- The load-bearing bar inside a robot's lower leg, 120 a year. Datum: the knee axis, mid-width; x along the shin, z up.
- Knee: a 6 mm pin in a fork with a 5.2 mm gap.
- The knee must stop at −1° and 61° of bend. The thigh offers a tooth 28° wide, pointing at the knee from the hip's side and ending 5.75 mm from the axis.
- A 1.4 mm strand in the mid-plane pulls 13 mm from the axis, 52° below the shin's line. It ends in a 3 × 4 mm ferrule.
- A round sleeve, 20.4 mm inside, slides on from the foot's end. Its mouth is at x 0.5 on top, and from z 1.5 down it slopes back to x 12.6 at the bottom of the bore, which leaves the strand's side open. It has an inner bead 0.45 mm high that ends at x 18.9. From x 47 its inside narrows as a cone to a slot 5.1 × 3.1 mm, whose walls run from about x 53 to 55.4.
- The foot bears 5 N, 29 mm sideways from the knee.

Everything lies in one plane, so the core is a flat ABS profile 5 mm thick, printed on its side. Bending then runs along the layers.

The bar is 6.4 mm high near the knee and tapers to 3 mm, which fits the sleeve's slot. At the knuckle, 5 N × 29 mm = 145 N mm on a 6.4 × 5 mm section gives about 4 MPa. A short cross web at x 19 to 20.6 reaches to 10.15 mm from the axis. It steadies the sleeve and clicks behind its bead.

The knuckle has an 8 mm radius. A notch of 90° is cut into it down to 5.5 mm: the tooth takes 28° and leaves 62° of travel, the range asked for.

The strand's lug is only half as thick as the core. The strand arrives in the mid-plane, turns over a flared edge of 2 mm radius and passes out sideways, where the ferrule bears on the lug's outer face.

The part in build123d (millimetres):

```python
"""Shin core."""

from math import cos, radians, sin
from build123d import *

RUN = 0.4  # on the diameter of a plain bearing
SNUG = 0.1  # across a joint that a catch holds, where it must not rattle
LEAD = 0.4  # lead-in and edge chamfer
SKIN_WALL = 0.8
STRAND_HOLE = 1.8
FOOT_R = 11
KNEE_STOPS = (-1, 61)
TONGUE_T = 5
KNUCKLE_R = 8
PIN_D = 6
STOP_R, STOP_ARC = 5.5, 28  # a tooth of the thigh runs in a notch of the shin's knuckle
KNEE_EYE, KNEE_EYE_ANGLE, KNEE_EYE_R, KNEE_EYE_FLARE, KNEE_EYE_SLIT = 13, 52, 4.4, 2, (0.6, 1)
SHIN_BAR, SHIN_TIP, SHIN_SOCKET, SHIN_STEADY_X = 6.4, 3, (47, 55.4), (19, 20.6)
SHIN_WALL = SKIN_WALL


def polar(radius, angle):
    return radius * cos(radians(angle)), radius * sin(radians(angle))


KNEE_EYE_AT = polar(KNEE_EYE, -KNEE_EYE_ANGLE)


def across(y):
    """The side view of a leg piece at y; it extrudes toward -y."""
    return Plane.XZ.offset(-y)


def bore(diameter, length, both=False):
    """The room of a hole from z = 0 down, with a lead-in at its mouth (at both, if it goes through)."""
    r = diameter / 2
    far = [(r, LEAD - length), (r + LEAD, -length)] if both else [(r, -length)]
    with BuildPart(mode=Mode.PRIVATE) as room:
        with BuildSketch(Plane.XZ):
            Polygon((0, 0), (0, -length), *far[::-1], (r, -LEAD), (r + LEAD, 0), align=None)
        revolve(axis=Axis.Z)
    return room.part


def knee_sector(first, last, radius):
    """In a leg's side view, about the knee: what lies between two angles, outside this radius."""
    with BuildSketch(mode=Mode.PRIVATE) as sector:
        Polygon((0, 0), *[polar(2 * KNUCKLE_R, angle) for angle in (first, (first + last) / 2, last)], align=None)
        Circle(radius, mode=Mode.SUBTRACT)
    return sector.sketch


steady, (rear, front) = ((FOOT_R - SHIN_WALL - SNUG / 2) ** 2 - (TONGUE_T / 2) ** 2) ** 0.5, SHIN_STEADY_X
with BuildPart() as core:
    with BuildSketch(across(TONGUE_T / 2)):
        Circle(KNUCKLE_R)
        neck = SHIN_SOCKET[0] + 3
        flank = [(0, SHIN_BAR / 2), (rear, SHIN_BAR / 2), (neck, SHIN_TIP / 2), (SHIN_SOCKET[1], SHIN_TIP / 2)]
        Polygon(*[(x, -z) for x, z in flank], *flank[::-1], align=None)
        # A web that steadies the cover and clicks behind its bead
        Polygon((rear - 1.5, 0), (rear, -steady), (front, -steady), (front + 2.5, 0), (front, steady), (rear, steady), align=None)
        # The notch whose ends meet the thigh's tooth
        add(knee_sector(180 + KNEE_STOPS[0] - STOP_ARC / 2, 180 + KNEE_STOPS[1] + STOP_ARC / 2, STOP_R), mode=Mode.SUBTRACT)
    extrude(amount=TONGUE_T)
    chamfer(core.edges().group_by(Axis.X)[-1], LEAD)
    with BuildSketch(across(TONGUE_T / 2)):
        with Locations(KNEE_EYE_AT):
            Circle(KNEE_EYE_R)
        with Locations(Rot(0, 0, -KNEE_EYE_ANGLE)):
            Rectangle(KNEE_EYE, 2 * KNEE_EYE_R - 2, align=(Align.MIN, Align.CENTER))
    extrude(amount=TONGUE_T / 2)
    with Locations(across(-TONGUE_T / 2)):
        add(bore(PIN_D + RUN, TONGUE_T, both=True), mode=Mode.SUBTRACT)
    with BuildSketch(Plane.XY.offset(KNEE_EYE_AT[1])):
        with Locations((KNEE_EYE_AT[0], 0)):
            Rectangle(STRAND_HOLE / 2 + KNEE_EYE_FLARE, KNEE_EYE_FLARE, align=Align.MIN)
            Rectangle(STRAND_HOLE / 2, TONGUE_T, align=Align.MIN)
            with Locations((STRAND_HOLE / 2 + KNEE_EYE_FLARE, KNEE_EYE_FLARE)):
                Circle(KNEE_EYE_FLARE, mode=Mode.SUBTRACT)
    revolve(axis=Axis((KNEE_EYE_AT[0], 0, KNEE_EYE_AT[1]), (0, 1, 0)), mode=Mode.SUBTRACT)
    with BuildSketch(across(0)):
        with Locations(KNEE_EYE_AT):
            Rectangle(KNEE_EYE_R - 0.8, KNEE_EYE_SLIT[0], align=(Align.MIN, Align.CENTER))
    extrude(amount=-KNEE_EYE_SLIT[1], mode=Mode.SUBTRACT)

result = core.part
```
